After a fan's rotor is locked in place, its bearing well is still open at the outlet side. This part shuts it and shows the fan's ratings.

- It lies on a flat round face, 24 mm across, with the 13 mm well in the middle.
- The shaft's end can come within 0.6 mm of the face, so nothing may reach further into the well.
- The face is level with the fan's outlet side, where at most 0.5 mm may stand proud.
- Air passes the rim of the face at up to about 16 m/s, at -10 to 60 °C, and carries dust.
- It stays on for the fan's life of five years.
- 500,000 a year.

Closing the well takes only a thin cover, so this is a disc of adhesive polyester film, 0.1 mm thick. It uses a fifth of the height allowed and puts nothing into the well, so the shaft keeps its 0.6 mm.

At 20 mm across it overlaps the 13 mm opening by 3.5 mm all round, which is the ring that seals and holds. Its edge stays 2 mm inside the rim of the face, so a label placed slightly off centre doesn't overhang into the air stream and start to peel.

The outline is a plain circle. It can be cut on a steel-rule die and has no corners to lift.

The part in OpenSCAD (millimetres):

```openscad
// Label.

$fn = 96;

label_d = 20;
label_t = 0.1;

module label() {
    cylinder(d = label_d, h = label_t);
}

label();
```
